Housing of a small electric slide; 1,500 a year, small tools only. Datum: front face x = 0, centreline y = 0, mounting face z = 0.

- Machine, y = 0: M6 from below or M5 from above at x = 24 and 79; 4 mm dowels at 34.5 and 69.5.
- Rail 18 wide, base z = 21.5; M3 at x = 9.5, 39.5, 69.5, 99.5.
- Motor with encoder, 20 square, 60 long: axis y = -20.5, z = 11.3, flange x = 87, shaft 10.5 beyond. It enters sideways.
- Motor plate, 2 thick, behind the flange: tongue 16 high, reaching y = -3.3, held by M3 at y = -6.7, z = 8.3 and 14.3. A tension cam, M3 at y = -0.3, z = 11.3, pushes the tongue outward.
- Rod 18 diameter, guide ring 18.85: axis y = 16.5, z = 10.5; 3 mm cushion ends at x = 76.5.
- Bearing pair 13 × 10 from x = 77.8, clamped from behind with 1,000 N.
- Belt joins both axes at x = 93.3 to 97.3, fitted from the rear.
- Buffer pushes forward at x = 10, y = 18.7, z = 25 with 650 N.
- Moving table above z = 28.4, but for a dog down to z = 23 behind the buffer, and the rail's carriage, 30 wide, down to z = 23.4.
- The table's end plate moves ahead of the front face; a steel stop for it sits there on M3 at y = -18, z = 20.
- Rear cover: M2 at y = ±27.5, z = 3 and 19.6.

One piece of extruded 6063-T6 holds rail, motor and screw to common datums. It is sawn to 103 mm, milled, bored and anodised.

The motor window is 72 × 20.6 mm. It is longer than the motor because the shaft ends at x = 97.5, behind the window's end, so the motor goes in about 4.6 mm forward, slides back, and then goes the last 6.8 mm in, as its plate's tongue must pass behind the spine. Floor and roof are only 1.0 and 0.9 mm, so a 17 mm spine between window and rod bore carries rail and bolts.

The rod bore is 19 mm. Behind it a 1.3 mm shoulder takes the bearings: 1,000 N over π × 13 × 1.3 mm is 19 MPa in shear. Their seat ends 0.6 mm short of the rings, so the clamp meets the rings first.

The buffer's lug is 6 wide and 10 long. 650 N at 2.5 mm height gives 16 MPa at its root. Behind it the ledge beside the deck is cut back, so that the buffer can bulge.

CAD program (CadQuery, mm):

```python
"""Body."""

import math
import cadquery as cq

PITCH = {1.6: 0.35, 2: 0.4, 2.5: 0.45, 3: 0.5, 4: 0.7, 5: 0.8, 6: 1}
POINT = 118  # drill point angle
EDGE = 0.3  # lead-in and broken edge
REAM_STOCK, REAM_ROOM = 0.2, 0.8  # a reamer's pilot hole is this much smaller and deeper
BODY_L, BODY_W, DECK_Z = 103, 62, 22.5
DATUM_H, DATUM_STEP = 7, 0.3  # a raised datum strip runs along the foot of each side
WALL_Y = BODY_W / 2 - DATUM_STEP
SHOULDER_Z, RIDGE_Z = 25, 27.5
RIDGE_OUT, RIDGE_IN = 28.2, 27
LEDGE_OUT, LEDGE_IN, LEDGE_Z, DECK_Y = 25, 23.5, 24.5, 21.7
NOSE_CHAMFER = 0.8
WINDOW_X, WINDOW_L, WINDOW_H, WINDOW_R = 21.5, 72, 20.6, 3.5
WINDOW_FLOOR = -10
ROD_Y, ROD_Z = 16.5, 10.5
MOTOR_X, MOTOR_Y, MOTOR_Z = 87, -20.5, 11.3
BORE_D = 19
BORE_L, BORE_END_D, BORE_END_L = 76.5, 18.5, 1  # the bore's last step holds the rear cushion
SHOULDER_D, SHOULDER_T = 11, 1.3  # the wall that takes the screw's thrust
BEARING_D = 13
BEARING_W = 5
BEARING_X = BORE_L + SHOULDER_T
BEARING_END = BEARING_X + 2 * BEARING_W
PINCH = 0.6  # the outer rings stand proud of their seat, so that the retainer clamps even the narrowest matched pair of ISO 492
WELL_FLOOR = BEARING_END - PINCH
BELT_FLOOR = MOTOR_X + 0.75  # it carries the tension cam
MOTOR_WELL_R = 9
SCREW_WELL_R, SCREW_WELL_L, SCREW_WELL_Y = 8.8, 26, 15.7
CHANNEL_FLOOR, CHANNEL_ROOF = 3, 17.5  # the belt's way between the wells, open to the rear; its roof takes the last rail screw
CHANNEL_Z, CHANNEL_H = (CHANNEL_FLOOR + CHANNEL_ROOF) / 2, CHANNEL_ROOF - CHANNEL_FLOOR
TONGUE_ROOM_Y, TONGUE_ROOM_H, TONGUE_ROOM_R = -2.6, 16.4, 3.1
MOUNT_D, MOUNT_BORE, MOUNT_THREAD, MOUNT_SINK = 6, 5.1, 10, 5.3  # M6 from below, or an M5 bolt from above
LOCATE_D, LOCATE_DEPTH, LOCATE_XS, LOCATE_SLOT = 4, 4, (34.5, 69.5), 2  # hole and slot for ISO 8734 dowels
KEY_HOLE_D, KEY_HOLE_DEPTH = 3, 4  # the hexagon key's way through the far wall to the screw pulley's set screws
COVER_HOLES = [(side * 27.5, MOTOR_Z + up * 8.3) for side in (-1, 1) for up in (-1, 1)]
STOP_Y = -18
STOP_Z = 20
STOP_T = 2.5
HOME_GAP = 1  # at home the nut meets the rear cushion, and the end plate is this far from the steel stop
HOME_X = -STOP_T - HOME_GAP
LANE_Y = 18.7
LANE_W = 6
LUG_L = 10
BUFFER_H = 5
STEM_D = 2.5
BULGE_W, BULGE_L, BULGE_R = 12, 18, 3  # room for the squeezed buffer
BUFFER_Z = DECK_Z + BUFFER_H / 2
RAIL_W = 18
RAIL_H = 6
RAIL_Z = 21.5
RAIL_PLAY = 0.1  # of the groove that it lies in
RAIL_HOLE_XS = [9.5 + 30 * k for k in range(4)]
BLOCK_X = 82.5
ACCESS_D, ACCESS_XS = 9.5, (BLOCK_X - 55, BLOCK_X)
MOUNT_XS = [x + HOME_X for x in ACCESS_XS]
RAIL_TAP = (3, 7, 8.5)
STOP_TAP = (3, 6.5, 8)
COVER_TAP, RETAINER_TAP, TONGUE_TAP, CAM_TAP = (2, 5.5, 7), (3, 6.2, 7.2), (3, 5.5, 6.5), (3, 4, 4.8)
COVER_DRILL_THROUGH = 12  # on the motor's side the cover's holes run out into the window
DRIVE_X = 92.6
RETAINER_PITCH = 18
HUB_L = 3.6
FLANGE_T = 0.6
PULLEY_W = 5
PULLEY_L = HUB_L + FLANGE_T + PULLEY_W
DRIVE_END = DRIVE_X + PULLEY_L
TONGUE_REACH = 17.2
TONGUE_SCREW_Y = -6.7
TONGUE_PITCH = 6
TONGUE_HOLES = [(TONGUE_SCREW_Y, MOTOR_Z + up * TONGUE_PITCH / 2) for up in (-1, 1)]
CAM_D = 6
CAM_Y = MOTOR_Y + TONGUE_REACH + CAM_D / 2
RETAINER_HOLES = [(ROD_Y + side * RETAINER_PITCH / 2, ROD_Z) for side in (-1, 1)]


def placed(tool, plane, offset, points):
    """Copies of a tool at points of a plane, each with its z along the plane's normal."""
    return cq.Workplane(plane).workplane(offset=offset).pushPoints(points).eachpoint(lambda loc: tool.moved(loc), True)


def turned(outline):
    """A solid of revolution about z, from (diameter, z) points."""
    return cq.Workplane("XZ").polyline([(d / 2, z) for d, z in outline]).close().revolve(360, (0, 0), (0, 1)).val()


def core(d):
    """The tap drill of a coarse thread."""
    return {5: 4.2}.get(d, round(d - PITCH[d], 2))


def point(d):
    return d / 2 / math.tan(math.radians(POINT / 2))


def tapped(d, thread, drilled):
    """The room of a tapped blind hole, down from z = 0."""
    return turned([(0, 0), (d, 0), (d, -thread), (core(d), -thread), (core(d), -drilled), (0, -drilled - point(core(d)))])


def reamed(d, depth, fit=0):
    """The room of a blind dowel hole; its pilot hole runs on below the reamer."""
    pilot, end = d - REAM_STOCK, -depth - REAM_ROOM
    return turned([(0, 0), (d + EDGE, 0), (d + fit, -EDGE / 2), (d + fit, -depth), (pilot, -depth), (pilot, end), (0, end - point(pilot))])


def mirrored(half):
    return half + [(-y, z) for y, z in reversed(half)]


def body_outline(foot=0):
    return mirrored([(BODY_W / 2, foot), (BODY_W / 2, DATUM_H), (WALL_Y, DATUM_H + DATUM_STEP), (WALL_Y, SHOULDER_Z), (RIDGE_OUT, RIDGE_Z),
                     (RIDGE_IN, RIDGE_Z), (LEDGE_OUT, LEDGE_Z), (LEDGE_IN, LEDGE_Z), (DECK_Y, DECK_Z)])


def nose_outline():
    """The line that the chamfer on the body's front follows: up each side and over its shoulder."""
    return mirrored([(BODY_W / 2, -5), (BODY_W / 2, SHOULDER_Z), (BODY_W / 2 - 8, SHOULDER_Z + 8)])


nose = cq.Workplane("YZ").polyline(nose_outline()).close().extrude(BODY_L).edges("<X").chamfer(NOSE_CHAMFER)
groove = cq.Workplane("XY", origin=(0, 0, RAIL_Z)).box(BODY_L, RAIL_W + RAIL_PLAY, RAIL_H, centered=(False, True, False))
body = cq.Workplane("YZ").polyline(body_outline()).close().extrude(BODY_L).cut(groove).intersect(nose)

# the buffer's lug, and behind it room for the buffer to bulge
lug = cq.Workplane("XY", origin=(0, LANE_Y, DECK_Z)).box(LUG_L, LANE_W, BUFFER_H, centered=(False, True, False))
stem = cq.Workplane("YZ").moveTo(LANE_Y, BUFFER_Z).circle(STEM_D / 2).extrude(LUG_L)
bulge = (
    cq.Workplane("XY", origin=(LUG_L, LANE_Y, DECK_Z))
    .box(BULGE_L, BULGE_W, BUFFER_H, centered=(False, True, False))
    .edges("|Z").fillet(BULGE_R)
)
body = body.union(lug).cut(stem).cut(bulge)

# motor window
window = (
    cq.Workplane("XZ", origin=(0, WINDOW_FLOOR, 0))
    .moveTo(WINDOW_X + WINDOW_L / 2, MOTOR_Z)
    .rect(WINDOW_L, WINDOW_H)
    .extrude(BODY_W / 2)
    .edges("|Y").fillet(WINDOW_R)
)
body = body.cut(window)

# rod bore, thrust shoulder and bearing seat
bore = turned([(0, 0), (BORE_D + 2 * EDGE, 0), (BORE_D, EDGE), (BORE_D, BORE_L - BORE_END_L), (BORE_END_D, BORE_L - BORE_END_L), (BORE_END_D, BORE_L),
               (SHOULDER_D, BORE_L), (SHOULDER_D, BEARING_X), (BEARING_D, BEARING_X), (BEARING_D, WELL_FLOOR - EDGE),
               (BEARING_D + 2 * EDGE, WELL_FLOOR), (0, WELL_FLOOR)])
body = body.cut(placed(bore, "YZ", 0, [(ROD_Y, ROD_Z)]))

# belt case, deeper under the retainer and behind the motor
screw_well = (
    cq.Workplane("YZ", origin=(WELL_FLOOR, SCREW_WELL_Y, ROD_Z))
    .slot2D(SCREW_WELL_L, 2 * SCREW_WELL_R)
    .extrude(BODY_L - WELL_FLOOR)
)
channel = (
    cq.Workplane("YZ", origin=(BELT_FLOOR, (MOTOR_Y + ROD_Y) / 2, CHANNEL_Z))
    .rect(ROD_Y - MOTOR_Y, CHANNEL_H)
    .extrude(BODY_L - BELT_FLOOR)
)
motor_well = cq.Workplane("YZ", origin=(MOTOR_X, MOTOR_Y, MOTOR_Z)).circle(MOTOR_WELL_R).extrude(BODY_L - MOTOR_X)
tongue_room = (
    cq.Workplane("YZ", origin=(MOTOR_X, (MOTOR_Y + TONGUE_ROOM_Y) / 2, MOTOR_Z))
    .rect(TONGUE_ROOM_Y - MOTOR_Y, TONGUE_ROOM_H)
    .extrude(BODY_L - MOTOR_X)
    .edges("|X").fillet(TONGUE_ROOM_R)
)
body = body.cut(screw_well).cut(channel).cut(motor_well.union(tongue_room))

# from the rear
body = (
    body
    .cut(placed(tapped(*COVER_TAP), "YZ", BODY_L, [p for p in COVER_HOLES if p[0] > 0]))
    .cut(placed(tapped(*COVER_TAP[:2], COVER_DRILL_THROUGH), "YZ", BODY_L, [p for p in COVER_HOLES if p[0] < 0]))
    .cut(placed(tapped(*RETAINER_TAP), "YZ", WELL_FLOOR, RETAINER_HOLES))
    .cut(placed(tapped(*TONGUE_TAP), "YZ", MOTOR_X, TONGUE_HOLES))
    .cut(placed(tapped(*CAM_TAP), "YZ", BELT_FLOOR, [(CAM_Y, MOTOR_Z)]))
)

# from the far side
key_hole = (
    cq.Workplane("XZ", origin=(DRIVE_END - HUB_L / 2, WALL_Y, ROD_Z))
    .circle(KEY_HOLE_D / 2)
    .extrude(KEY_HOLE_DEPTH)
)
body = body.cut(key_hole)

# from the front
body = body.cut(placed(tapped(*STOP_TAP), "ZY", 0, [(STOP_Z, STOP_Y)]))

# from above: rail screws and mounting bolts
body = (
    body
    .cut(placed(tapped(*RAIL_TAP), "XY", RAIL_Z, [(x, 0) for x in RAIL_HOLE_XS]))
    .copyWorkplane(cq.Workplane("XY", origin=(0, 0, RAIL_Z)))
    .pushPoints([(x, 0) for x in MOUNT_XS])
    .cboreHole(MOUNT_BORE, ACCESS_D, MOUNT_SINK)
)

# from below
mounts = cq.Workplane("XY").pushPoints([(x, 0) for x in MOUNT_XS]).circle(MOUNT_D / 2).extrude(MOUNT_THREAD)
locate_slot = cq.Workplane("XY").center(LOCATE_XS[1], 0).slot2D(LOCATE_SLOT + LOCATE_D, LOCATE_D).extrude(LOCATE_DEPTH)
body = (
    body
    .cut(mounts)
    .cut(placed(reamed(LOCATE_D, LOCATE_DEPTH), "YX", 0, [(0, LOCATE_XS[0])]))
    .cut(locate_slot)
)

result = body
```
